- Carries the drive that twists a robot's arm about its own length, and forms the lower end of the frame round that drive.
- Datum: the drive's axis and the reducer's seat.
- Reducer: 64 mm body, 84 mm flange, twelve M3 screws on a 74 mm circle, the first at 15 degrees. They run on into the motor housing, whose 84 mm flange is clamped 12 mm behind the seat.
- Frame plates: one on each side, inner faces 44 mm from the axis. Each has two 5.5 mm holes, 36 mm apart, 6 mm behind the seat.
- The front plate also has a 4.02 mm pin hole between its two; the back plate has none.
- Peak torque about the axis: 54 N m.
- Needed: 20 a year, indoors.

Reducer and motor housing clamp this part between them, so it is a flat ring with two sides cut for the frame plates. It is milled from aluminium plate, 12 mm thick.

The bore is 64.04 mm for the reducer's body, with twelve 3.4 mm holes round it. The flats lie 88 mm apart, so the frame plates clear the 84 mm flanges by 2 mm on each side.

The outside is 100 mm round. That leaves flats 47 mm wide, enough for M5 threads 36 mm apart; a 90 mm round would leave only 19 mm. The threads are 10 mm deep and pass between the M3 holes.

The peak torque gives 54 / 0.088 = 0.61 kN on each flat, shared by two screws. One flat has a 4 mm dowel seat in its middle to set the position. The other is held by screws alone, so the two plates can't fight over it.

The model, in build123d:

```python
"""Twist mount. Carries a twist module between two plates."""

import math
from collections import namedtuple
from build123d import *

CLEAR = {2: 2.4, 3: 3.4, 4: 4.5, 5: 5.5, 6: 6.6, 8: 9}  # clearance holes
LEAD_IN, FIT = 0.5, 0.04  # chamfers; the play of a pilot
DOWEL_D = 4
DOWEL_IN = 7
DIAMOND_SHANK = {4: 5, 12: 16}
PAIR_SEATS = (DOWEL_D, DIAMOND_SHANK[DOWEL_D])
Size = namedtuple("Size", "flange flange_t pcd flange_n flange_m body depth out_z out_d out_pcd out_n out_m in_z in_d in_pcd shaft motor stack winding gap rotor can brake")
SIZES = {25: Size(115, 9, 102, 12, 4, 90, 27.5, 21, 76, 57, 12, 4, 33.5, 42, 35.5, 35, 85, 13, 5.5, 63, 51, 97, 25),
         20: Size(95, 8, 84, 12, 3, 74, 25.5, 19, 62, 46, 8, 4, 31.5, 34, 27.5, 26, 70, 10, 5, 51, 40, 82, 25),
         17: Size(84, 7, 74, 12, 3, 64, 28.5, 20, 54, 40, 12, 3, 35.5, 32, 25.5, 24, 60, 10, 4.5, 43, 33, 72, 0),
         14: Size(74, 7, 64, 8, 3, 54, 26, 19, 45, 34, 8, 3, 32.5, 27, 20.5, 18, 50, 8, 4, 35, 26, 62, 0)}
FLANGE_START = 15
MOUNT_T = 12
CAGE_Y = 44
TWIST_D = 100
TWIST_SCREW = 18
FORK_DOWEL = 7
FORK_X = 41
FORK_SCREW = 16
ROLL_Z, ROLL_D, ROLL_FLAT = 133, 94, 37.5
GUARD_SCREW = 13


def rod(a, b, d):
    a, b = Vector(a), Vector(b)
    return Solid.make_cylinder(d / 2, (b - a).length, Plane(a, z_dir=b - a))


def circle_of(pcd, count, start=0):
    return [(pcd / 2 * math.cos(a), pcd / 2 * math.sin(a)) for a in (math.radians(start + 360 * k / count) for k in range(count))]


def section(points):
    """A half section (radius, z), to revolve about z."""
    with BuildSketch(Plane.XZ) as half:
        with BuildLine():
            Polyline(*points, close=True)
        make_face()
    return half.sketch


def tapped(at, way, d, depth):
    """A blind tapped hole, with the drill's room and point under the thread."""
    pitch = {3: 0.5, 4: 0.7, 5: 0.8, 6: 1}[d]
    r, deep = (d - pitch) / 2, depth + 2 * pitch
    with BuildPart() as hole:
        revolve(section([(0, 0), (d / 2, 0), (d / 2, depth), (r, depth), (r, deep), (0, deep + 0.6 * r)]), Axis.Z)
    return Plane(at, z_dir=way).location * hole.part


def dowel_hole(at, way, d=DOWEL_D):
    """A blind reamed hole, with room and the drill's point under the dowel."""
    r, deep = d / 2, DOWEL_IN + 2
    with BuildPart() as hole:
        revolve(section([(0, 0), (r, 0), (r, deep), (0, deep + 0.6 * r)]), Axis.Z)
    return Plane(at, z_dir=way).location * hole.part


def through(d, spots, top=100, bottom=-100):
    """Holes along z, as tools to subtract."""
    return [rod((x, y, bottom), (x, y, top), d) for x, y in spots]


def seat_bore(d, top, depth, way=-1):
    """A bore with a lead-in, entered at z = top."""
    r = d / 2
    with BuildPart() as bore:
        revolve(section([(0, top), (r + LEAD_IN, top), (r, top + way * LEAD_IN), (r, top + way * depth), (0, top + way * depth)]), Axis.Z)
    return bore.part


def flange_spots(size, turn=0):
    s = SIZES[size]
    return circle_of(s.pcd, s.flange_n, FLANGE_START + turn)


def mount_cuts(size, turn=0):
    """What every mount has: the reducer's bore and screw holes. z = 0 is its seat."""
    s = SIZES[size]
    return [seat_bore(s.body + FIT, 0, MOUNT_T), *through(CLEAR[s.flange_m], flange_spots(size, turn))]


FORK_HOLES = [(x, MOUNT_T / 2 - ROLL_Z) for x in (-FORK_SCREW, FORK_SCREW)]
GUARD_HOLES = [(x, FORK_HOLES[0][1]) for x in (-GUARD_SCREW, GUARD_SCREW)]
size = 17

d, flat, x, thread = (TWIST_D, CAGE_Y, TWIST_SCREW, 10) if size == 17 else (ROLL_D, FORK_X, FORK_SCREW, 11)
with BuildPart() as mount:
    with BuildSketch():
        Circle(d / 2)
        Rectangle(2 * (d if size == 17 else ROLL_FLAT), 2 * flat, mode=Mode.INTERSECT)
    extrude(amount=-MOUNT_T)
    add(mount_cuts(size, 30), mode=Mode.SUBTRACT)
    add([tapped((i * x, j * flat, -MOUNT_T / 2), (0, -j, 0), 5, thread) for i in (1, -1) for j in (1, -1)], mode=Mode.SUBTRACT)
    add([dowel_hole((u, flat, -MOUNT_T / 2), (0, -1, 0), seat) for u, seat in zip([0] if size == 17 else [-FORK_DOWEL, FORK_DOWEL], PAIR_SEATS)], mode=Mode.SUBTRACT)
    if size == 14:  # side threads of a smaller mount; this one has none
        add([tapped((side * ROLL_FLAT, y, -MOUNT_T / 2), (-side, 0, 0), 3, 9) for side in (1, -1) for y, _ in GUARD_HOLES], mode=Mode.SUBTRACT)

result = mount.part
```
